- Lower half of a drone's removable battery case. It carries cell and board, and locks the pack in its bay without tools.
- Datum: middle of the pack's front face, at the seam with the lid. x to the left, y rearward, z up.
- Bay: rails at z -7.95, side guides 37.3 apart. The pack enters forward from the tail. Its rear end is flush with the fuselage's tail, which slants from y 73.3 at z 0 to y 69.5 at z -8.5.
- Catches on both sides: inner edge at x ±21.3, front face at y 57.3, up to z 0. Behind them the flanks are open to the fingers.
- Cell: 34 x 50 x 12, from y 17.5, on 0.3 of tape.
- Board: 33.6 x 14, underside at z -2.6, middle at y 8.4; holes at x -14.3 and 8.3, y 13, for thread-forming screws 1.4 x 4.
- Openings: power socket 13 wide in front, from z -1.6 up; USB-C 8.94 x 3.26 on the left at y 8.4, z 0.
- The pack weighs 54 g. 100,000 a year.

Cell and guides leave 3.3 mm between them, so the case is 36.6 mm wide with walls of 0.95 mm. ABS moulds that thin, welds to a lid and flexes enough for latches in one piece with the tray.

Each latch is an arm 1.8 mm thick and 7.6 high that runs back along the flank, 1.1 mm off the case. Its barb hooks 0.65 mm behind the catch, and a ribbed pad at the end reaches x 25 for the finger. With a rigid root, 0.65 mm at the barb takes about 6 N on the pad and 26 MPa at the root; the thin wall behind it gives way and lowers both, to be tested. The barb is ramped, so the pack clicks in.

The front corners and lower front edge are chamfered to find the bay. Two bosses and two rests carry the board. Both sockets' openings reach the seam, so all of it opens upward and the injection mould needs no slide.

The part in CadQuery (millimetres):

```python
"""Battery tray, drawn in the aircraft's coordinates: the brief's datum lies at (0, -23, 21)."""

import math
import cadquery as cq

CORNER_R = 0.5
TAIL = [(28, 68), (39, 56), (46, 47), (49.3, 39), (50.6, 32.5), (50.3, 21), (46.5, 12.5), (41, 8), (35, 6)]  # (y, z) round the tail
PILOT = 1.1
BOSS = 3.2
MAIN_T = 1
PACK_HALF, PACK_FRONT, PACK_Z, PACK_SEAM, PACK_WALL = 18.3, -23, (13.1, 28.5), 21, 0.95
PACK_NOSE = (1, 1.7)
PACK_BEVEL = (0.9, 0.5)
PACK_PLAN = [(PACK_HALF - PACK_NOSE[0], PACK_FRONT), (PACK_HALF, PACK_FRONT + PACK_NOSE[1]), (PACK_HALF, 46), (9.5, 50.3)]
PACK_BOARD_Y = -14.6
PACK_BOARD_Z = 18.4
PACK_SCREWS = [(-14.3, -10), (8.3, -10)]
PACK_REST = (14, -20.4)
USB_C = (9.3, 3.6)  # window for a USB-C receptacle, 8.94 x 3.26
LATCH_X, LATCH_Y, BARB, BARB_Y, PAD_Y, PAD_X = (19.4, 21.2), 22.5, 0.75, (31, 33.8), (35.9, 43.5), 25
LATCH_ROOT = 5.5
SOCKET = (13, 6, 4.4)


def slope(degrees):
    return math.tan(math.radians(degrees))


def both(half):
    """A symmetric outline from its +x half."""
    return [*half, *((-x, v) for x, v in reversed(half))]


def inset(points, by):
    """A clockwise outline moved inward, with mitred corners."""
    out = []
    for a, b, c in zip([points[-1], *points], points, [*points[1:], points[0]]):
        n, m = (cq.Vector(q[1] - p[1], p[0] - q[0]).normalized() for p, q in ((a, b), (b, c)))
        move = (n + m) * (by / (1 + n.dot(m)))
        out.append((b[0] + move.x, b[1] + move.y))
    return out


def prism(outline, start, end, taper):
    """A clockwise outline drawn along z that narrows by taper on its way."""
    sections = [(outline, start), (inset(outline, taper), end)]
    wires = [cq.Wire.makePolygon([cq.Vector(x, y, z) for x, y in points], close=True) for points, z in sections]
    return cq.Workplane(obj=cq.Solid.makeLoft(wires, True))


def posts(points, d, start, end, draft=0.7):
    """Bosses that are d across at their end and grow by their draft toward their start."""
    length = end - start
    cone = cq.Solid.makeCone(d / 2 + length * slope(draft), d / 2, length)
    return cq.Workplane("XY", origin=(0, 0, start)).pushPoints(points).eachpoint(lambda loc: cone.moved(loc), True)


def tail_outline(wall=0):
    return cq.Workplane("YZ", origin=(-40, 0, 0)).polyline(inset([(-90, 68), *TAIL, (-90, 6)], wall)).close().extrude(80)


def pack_skin(end):
    """The case from its seam to its floor."""
    long, deep = PACK_BEVEL
    bevel = (
        cq.Workplane("YZ", origin=(-30, 0, 0))
        .polyline([(PACK_FRONT - long, end + 2 * deep), (PACK_FRONT + 2 * long, end - deep), (PACK_FRONT - long, end - deep)])
        .close()
        .extrude(60)
    )
    return (
        prism(both(PACK_PLAN[::-1]), PACK_SEAM, end, 0.1)
        .faces("<Z")
        .edges("<X or >X")
        .fillet(CORNER_R + PACK_WALL)
        .cut(bevel)
        .intersect(tail_outline())
    )


def pack_room(end):
    """The space inside the case, open above the seam."""
    return (
        prism(inset(both(PACK_PLAN[::-1]), PACK_WALL), PACK_SEAM + 1, end + PACK_WALL, 0.1)
        .intersect(tail_outline(PACK_WALL))
        .edges()
        .filter(lambda e: e.Center().z < PACK_SEAM - 1.1)
        .fillet(CORNER_R)
    )


def usb_window():
    return cq.Workplane("YZ", origin=(PACK_HALF - 1.4, PACK_BOARD_Y, PACK_SEAM)).rect(*USB_C).extrude(2.4)


def socket_window():
    return (
        cq.Workplane("XY")
        .box(SOCKET[0] + 0.4, 2.4, SOCKET[2] + 0.4)
        .translate((0, PACK_FRONT + 0.2, PACK_BOARD_Z + MAIN_T + SOCKET[2] / 2))
    )


(inner, outer), (near, far), low, floor = LATCH_X, PAD_Y, PACK_Z[0] + 0.3, PACK_Z[0] + PACK_WALL
grip = [(PAD_X - 0.35 * (k % 2), far - 0.5 - (far - near - 1) * k / 8) for k in range(9)]
latch = [(PACK_HALF - PACK_WALL, LATCH_Y - LATCH_ROOT), (PACK_HALF - PACK_WALL, LATCH_Y), (inner, LATCH_Y), (inner, BARB_Y[1]), (inner + 0.4, near + 1.7), (PAD_X - 2.3, near + 2.4), (PAD_X - 1.9, far), (PAD_X - 0.5, far), *grip, (PAD_X - 0.5, near),
         (outer, near), (outer, BARB_Y[1]), (outer + BARB, BARB_Y[1]), (outer + BARB, BARB_Y[1] - 0.6), (outer, BARB_Y[0]), (outer, LATCH_Y + 0.5), (inner - 0.2, LATCH_Y - LATCH_ROOT)]
left_latch = prism(latch, PACK_SEAM, low, 0.07)
rests = [PACK_REST, (-PACK_REST[0], PACK_REST[1])]
pilots = cq.Workplane("XY", origin=(0, 0, floor - 0.1)).pushPoints(PACK_SCREWS).circle(PILOT / 2).extrude(PACK_SEAM - floor + 0.1)

tray = (
    pack_skin(PACK_Z[0])
    .union(left_latch)
    .union(left_latch.mirror("YZ"))
    .cut(pack_room(PACK_Z[0]))
    .union(posts(PACK_SCREWS, BOSS + 0.2, floor - 0.1, PACK_BOARD_Z))
    .union(posts(rests, 1.8, floor - 0.1, PACK_BOARD_Z))
    .cut(pilots)
    .cut(usb_window())
    .cut(socket_window())
)

result = tray
```
